Join a plastic wheel to a motor shaft. Distances run outward from the motor's front face, in mm.

- Shaft: 5 diameter (h6), 24 long. A flat, 2 from the axis, starts at 5 and runs to the end. The motor's raised boss ends at 2.
- Wheel: its inner face is at 10; its bore is 12.5 and 10.5 deep.
- The robot's side wall ends at 2, so a straight key can only come in between there and the wheel.

The joint carries 0.2 N m either way and 33 N across the shaft at 20. The wheel must come off the shaft for repair, and must never creep inward until something rubs. Room air, handled now and then. We build twenty a year.

A set screw in plastic would soon work loose, so the shaft gets a steel hub. Free-cutting steel turns, knurls and taps easily, and one chucking keeps bore and seat true to each other. It is blackened against rust.

The seat is 12.6 mm, 0.1 over the wheel's bore, with 24 straight grooves, 0.5 deep. At 6.3 mm radius, 0.2 N m is only 32 N round the knurl. The first 2 mm next to the collar stay plain.

The 18 mm collar is 7 mm long and stops the wheel as it is pressed on. It stands in the gap that a key can reach, from 3 to 10 mm off the motor's face, so the M3 set screw goes there, at 6.5 mm. Its edge then meets the end of the shaft's flat at 5 mm: the hub can't move further in, and 1 mm stays free to the motor's boss. The bore is reamed to 5 mm and runs the full 17.5 mm.

The part in CadQuery (millimetres):

```python
"""Hub. z points outward from the wheel's inner face, which is 10 mm off the motor's front face; WHEEL_Y and MOTOR_Y count from the robot's middle."""

import cadquery as cq

WHEEL_Y = 73  # inner face of each wheel
SHAFT_L = 24
SHAFT_FLAT_L = 19
MOTOR_Y = 63  # front face
SPOKE_DEPTH = 10.5
HUB_SEAT_D, HUB_D, HUB_COLLAR_L = 12.6, 18, 7
KNURL_TEETH, KNURL_DEPTH, KNURL_L = 24, 0.5, 8.5  # straight knurl of pitch 1.6
HUB_CHAMFER = 0.4
HUB_BORE = 5
SET_SCREW_D = 3
SET_SCREW_Z = MOTOR_Y + SHAFT_L - SHAFT_FLAT_L + SET_SCREW_D / 2 - WHEEL_Y  # the end of the flat stops it, and so the wheel

hub = (
    cq.Workplane("XY")
    .circle(HUB_D / 2)
    .extrude(-HUB_COLLAR_L)
    .edges("%CIRCLE")
    .chamfer(HUB_CHAMFER)
)
seat = (
    cq.Workplane("XY")
    .circle(HUB_SEAT_D / 2)
    .extrude(SPOKE_DEPTH)
    .faces(">Z")
    .edges()
    .chamfer(HUB_CHAMFER)
)
grooves = (  # the knurl's grooves
    cq.Workplane("XY", origin=(0, 0, SPOKE_DEPTH))
    .polarArray(HUB_SEAT_D / 2, 0, 360, KNURL_TEETH)
    .polygon(4, 2 * KNURL_DEPTH)
    .extrude(-KNURL_L)
)
set_screw = (
    cq.Workplane("YZ", origin=(0, 0, SET_SCREW_Z))
    .circle(SET_SCREW_D / 2)
    .extrude(-HUB_D / 2)
)

result = (
    hub.union(seat)
    .cut(grooves)
    .faces("<Z")
    .workplane(origin=(0, 0, -HUB_COLLAR_L))
    .cskHole(HUB_BORE, HUB_BORE + 2 * HUB_CHAMFER, 90)
    .cut(set_screw)
)
```
